A gripper's cap has two slots, open at its rim, that drop over the opened jaws. This ring fills the space between body and cap and closes the slots from below, against chips and screws.

Heights are from the body's top face; x runs across the width.

1. Body and cap share one outline: 33.4 x 19 mm, with the short ends crowned to R55. The cap's rim sits at 3.5 mm and holds the ring down.
2. The cap's slots are 4.4 mm wide, on the centre line at both ends.
3. A block 30.4 x 16 mm, with the same crowned ends, rises through the ring and must centre it. It has a 4.04 mm slot along x, with its floor at 4.25 mm.
4. Jaw hubs of 8.1 mm radius turn in that slot about x ±8.5, height 12.5. Open jaw necks come down to 6.3 mm.
5. The cap's hooks reach y ±7.7 and spread another 0.4 mm.
6. 5,000 a year, at 5 to 60 °C.

Nothing loads this ring but the cap's rim, so it is moulded in PA6, parted on its underside, with 0.6 degrees of draft.

The wall is 1.3 mm. That puts the inside at y ±8.2, which leaves the hooks room to spread to 8.1 and stands 0.2 mm off the block, close enough to centre the ring. A chamfer inside the foot leads it over the block.

At each end a tab 4.2 mm wide rises to 6.1 mm, just under the open necks. It fills the cap's slot with 0.1 mm on each side, and its chamfered top corners guide the cap on. The round hub would still leave a hole above the tab at the outer end. So each tab's top turns inward as a tongue, 3.8 mm wide, that reaches into the block's slot as far as x 14.2. There the gap under the hub is about 0.5 mm.

The model, in build123d:

```python
"""Band."""

import math
from build123d import *

DRAFT = 0.6  # degrees, on the mouldings
LEAN = math.tan(math.radians(DRAFT))
MOULD_R = 0.3  # the cuts beside the tongues run this far into the end walls
WIDTH = 33.4
THICK = 19
SIDE_R = 55
BAND_H, TRIM_CORNER_R = 3.5, 0.8
TAB_W, TAB_H, TAB_R = 4.2, 6.1, 0.7
TAB_LEAD = 0.3  # leads the cap's slots on to the tabs
BAND_WALL, BAND_CORNER_R, BAND_LEAD = 1.3, 0.6, 0.3
TONGUE_W, TONGUE_X = 3.8, 14.2  # each tab's top reaches in under its hub


def side_x(y):
    """Half the width of the body at y."""
    return WIDTH / 2 - SIDE_R + math.sqrt(SIDE_R**2 - y**2)


def plan(corner_r, wall=0):
    """The outline that body, band, cap and block share, drawn in by a wall."""
    x, y = side_x(THICK / 2 - wall) - wall, THICK / 2 - wall
    with BuildSketch() as outline:
        with BuildLine():
            ThreePointArc((x, -y), (WIDTH / 2 - wall, 0), (x, y))
            Line((x, y), (-x, y))
            ThreePointArc((-x, y), (wall - WIDTH / 2, 0), (-x, -y))
            Line((-x, -y), (x, -y))
        make_face()
        fillet(outline.vertices(), corner_r)
    return outline.sketch


def tapered(corner_r, wall, z0, z1, lean):
    """The common outline, drawn in by a wall at z0, and by lean more at z1."""
    with BuildPart() as prism:
        loft([Pos(0, 0, z0) * plan(corner_r, wall), Pos(0, 0, z1) * plan(corner_r, wall + lean)])
    return prism.part


def band_room():
    """The band's inside up to its tongues, with a lead-in at the foot."""
    with BuildPart() as room:
        add(tapered(BAND_CORNER_R, BAND_WALL, 0, TAB_H - BAND_WALL, LEAN * (TAB_H - BAND_WALL)))
        add(tapered(BAND_CORNER_R, BAND_WALL - BAND_LEAD, 0, 2 * BAND_LEAD, 2 * BAND_LEAD))
    return room.part


with BuildPart() as band:
    add(tapered(TRIM_CORNER_R, 0, 0, TAB_H, LEAN * TAB_H))
    fillet(band.edges().group_by(Axis.Z)[-1], TAB_R)
    # The tabs close the cap's slots under the jaws
    with BuildSketch(Plane.YZ):
        with Locations((0, BAND_H)):
            Rectangle(2 * THICK, TAB_H, align=(Align.CENTER, Align.MIN))
        with BuildSketch(mode=Mode.SUBTRACT) as tab:
            Rectangle(TAB_W, TAB_H, align=(Align.CENTER, Align.MIN))
            chamfer(tab.vertices().group_by(Axis.Y)[-1], TAB_LEAD)
    extrude(amount=WIDTH, both=True, mode=Mode.SUBTRACT)
    add(band_room(), mode=Mode.SUBTRACT)
    # Their tongues reach into the hubs' slot
    with BuildSketch(Plane.XY.offset(BAND_H)):
        add(plan(BAND_CORNER_R, BAND_WALL - MOULD_R))
        Rectangle(WIDTH, TONGUE_W, mode=Mode.SUBTRACT)
        Rectangle(2 * TONGUE_X, TAB_W)
        Rectangle(WIDTH, TAB_W + MOULD_R, mode=Mode.INTERSECT)
    extrude(amount=TAB_H, mode=Mode.SUBTRACT)

result = band.part
```
